A heated tube block moves on a 3 mm circle above an opening in its machine's deck, and this part leads spills past the opening's raised lip into the tray around it. With heights from the block's underside and sizes about its centre at mid-orbit, the lip is 118 × 82 mm inside, 124 × 88 mm outside and 7.5 mm high, and the tray's floor lies at 4 mm and reaches at least 75 mm from the centre; the block's core, 106.4 × 70.4 mm, passes through the part and carries it on a 112 × 76 mm flange at 4 mm, and a jacket's rim, 115 × 79 mm and 2 mm wide, presses on it at 11.5 mm. We build 2,000 a year, and each must stand metal at 100 °C, dew, 70% ethanol and 40 N from a hand that tilts the block off by its edge.

Spills must drop outside a lip that the part circles without touching, so it is a shallow roof with a hanging rim. The rim measures 139 × 100 mm and ends 2 mm below the lip's top and 1.5 mm above the tray. At the closest point of the orbit it still passes 2.4 mm outside the lip, and the roof about 1 mm above it. The roof falls 1.5 mm toward the rim, so liquid runs off.

A sleeve round the core stands on the flange, and the jacket presses on the flat round its top, so the part is trapped without screws of its own. The gap of 0.3 to 0.4 mm round the core is sealed with silicone.

It touches metal at 100 °C, hence glass-filled PPS, injection moulded with walls of about 2 mm. If 30 mm of the edge takes the hand's 40 N, 12 mm out from the jacket, the roof sees 6 × 40 × 12 / (30 × 2²) = 24 MPa, which this plastic carries easily. All faces open in one straight pull, so the mould needs no slides.

The model, in FreeCAD:

```python
"""Skirt."""

import math

import FreeCAD as App
import Part
from FreeCAD import Vector

DRAFT = 1
SKIN = 2
CORE = (106.4, 70.4)
CORE_R = 4
FLANGE_H = 4
SKIRT, SKIRT_R, SKIRT_Z = (139, 100), 12, (5.5, 10, 11.5)
JACKET = (115, 79)


def rounded(size, r, z):
    """The outline of a rounded rectangle at height z."""
    x, y = size[0] / 2 - r, size[1] / 2 - r
    up = Vector(0, 0, 1)
    return Part.Wire([
        Part.makeCircle(r, Vector(x, y, z), up, 0, 90),
        Part.makeLine(Vector(x, y + r, z), Vector(-x, y + r, z)),
        Part.makeCircle(r, Vector(-x, y, z), up, 90, 180),
        Part.makeLine(Vector(-x - r, y, z), Vector(-x - r, -y, z)),
        Part.makeCircle(r, Vector(-x, -y, z), up, 180, 270),
        Part.makeLine(Vector(-x, -y - r, z), Vector(x, -y - r, z)),
        Part.makeCircle(r, Vector(x, -y, z), up, 270, 360),
        Part.makeLine(Vector(x + r, -y, z), Vector(x + r, y, z)),
    ])


def slab(size, r, z0, z1, draft):
    """A rounded rectangle from z0 to z1, which narrows by the draft."""
    by = abs(z1 - z0) * math.tan(math.radians(draft))
    return Part.makeLoft([rounded(size, r, z0), rounded(grown(size, -by), r - by, z1)], True, True)


def grown(size, by):
    return size[0] + 2 * by, size[1] + 2 * by


def skirt_form(inset):
    low, edge, top = SKIRT_Z
    form = Part.makeLoft([
        rounded(grown(SKIRT, -inset), SKIRT_R - inset, low - inset),
        rounded(grown(SKIRT, -inset - 0.15), SKIRT_R - inset - 0.15, edge - inset),
        rounded(grown(JACKET, 0.5), 6.5, top - inset),
    ], True, True)
    if not inset:
        rim = [e for e in form.Edges if abs(e.CenterOfMass.z - edge) < 0.01]
        form = form.makeFillet(1.2, rim)
    return form


skirt = skirt_form(0).cut(skirt_form(SKIN))
skirt = skirt.fuse(slab(grown(CORE, 2.4), CORE_R + 2.4, SKIRT_Z[2] - 1, FLANGE_H, DRAFT))
skirt = skirt.cut(slab(grown(CORE, 0.4), CORE_R + 0.4, FLANGE_H, SKIRT_Z[2], DRAFT))

result = skirt.removeSplitter()
Part.show(result)
```
